Every servo in our small biped needs a hard cover over its plastic gear end. A thrust ring on the moving leg rubs on this cover, so knocks on the leg reach the case and spare the shaft.

Datum: the shaft axis and the flat gear-cover face. The case is 19.7 mm wide (up to 20) and runs from 10.2 mm on one side of the axis to 30.3 mm on the other. A boss 12.7 mm across stands 1.2 mm proud. The face is flat to 15 mm from the axis on the long side, then slopes away. The ring covers diameters up to 15.4 mm and must not touch the boss.

At the hips the torso's top piece, 22.2 mm wide outside, grips the long end of the case. Its edge slopes from 21.3 mm off the axis, 13 mm below the face, to 32.8 mm off, 1.5 mm below. The cover must come off for repairs. 2,000 a year.

A short piece of 22.2 × 12.7 mm 6063-T6 channel, sawn, milled and anodised, gives a hard flat face and two flanges that stop it turning on the case. The inside is milled to 20.2 mm to take the widest servo, with a 0.3 mm lead-in.

A 13 mm hole centres the cap on the 12.7 mm boss. The web is 1.2 mm thick and sits on 0.2 mm film tape, so its face ends 0.2 mm above the boss and the ring runs on metal only. A second 13 mm hole lies 19 mm along. The 6 mm bridge between the holes takes the tape, on the flat part of the cover, and peels off for repair.

At 37 mm long, the cap stays within the ends of the case. Its flanges are cut back at 45°: square ones would run into the neighbouring channel, while the slopes pass 4.6 mm apart. The holes' outer rims are chamfered 0.3 mm, so the ring does not meet a burr.

The model, in build123d:

```python
"""Servo cap. Taped to a servo's gear cover: one hole centres it on the boss, and the flanges keep it from turning.

The origin is midway between the holes, on the outer face that the ring rubs on; z points towards the servo, x to the long end of its case.
The shaft axis is at x = -9.5, and the gear-cover face at z = 1.4, under web and tape.
"""

from build123d import *

CHANNEL_W, CHANNEL_H, WALL = 7 / 8 * IN, 1 / 2 * IN, 1.2  # stock channel
SEAT_W = 20.2  # caps and top are milled out to this, for a standard servo of up to 20 wide
WEB_HOLE_D, WEB_HOLE_PITCH = 13, 19
CAP_L = 37
CAP_HOLES = 2
LEAD_IN = 0.3
ON_FLOOR = (Align.CENTER, Align.CENTER, Align.MIN)
length = CAP_L
web_holes = CAP_HOLES
flange_holes = ()
seat = True

end, tip = length / 2, length / 2 - (CHANNEL_H - WALL)
with BuildPart() as piece:
    with BuildSketch(Plane.XZ):
        Polygon((-end, 0), (end, 0), (end, WALL), (tip, CHANNEL_H), (-tip, CHANNEL_H), (-end, WALL), align=None)
        for x, up, d in flange_holes:
            with Locations((x, up)):
                Circle(d / 2, mode=Mode.SUBTRACT)
    extrude(amount=CHANNEL_W / 2, both=True)
    with Locations((0, 0, WALL)):
        Box(length, SEAT_W if seat else CHANNEL_W - 2 * WALL, CHANNEL_H, align=ON_FLOOR, mode=Mode.SUBTRACT)
    if seat:
        with BuildSketch(Plane.YZ), Locations((0, CHANNEL_H)):  # lead-in
            Trapezoid(SEAT_W + 2 * LEAD_IN, LEAD_IN, 45, rotation=180, align=(Align.CENTER, Align.MIN))
        extrude(amount=end, both=True, mode=Mode.SUBTRACT)
    if web_holes:
        with GridLocations(WEB_HOLE_PITCH, 0, web_holes, 1):
            Hole(WEB_HOLE_D / 2)
        chamfer(piece.edges().filter_by(GeomType.CIRCLE).group_by(Axis.Z)[0], LEAD_IN)

result = piece.part
```
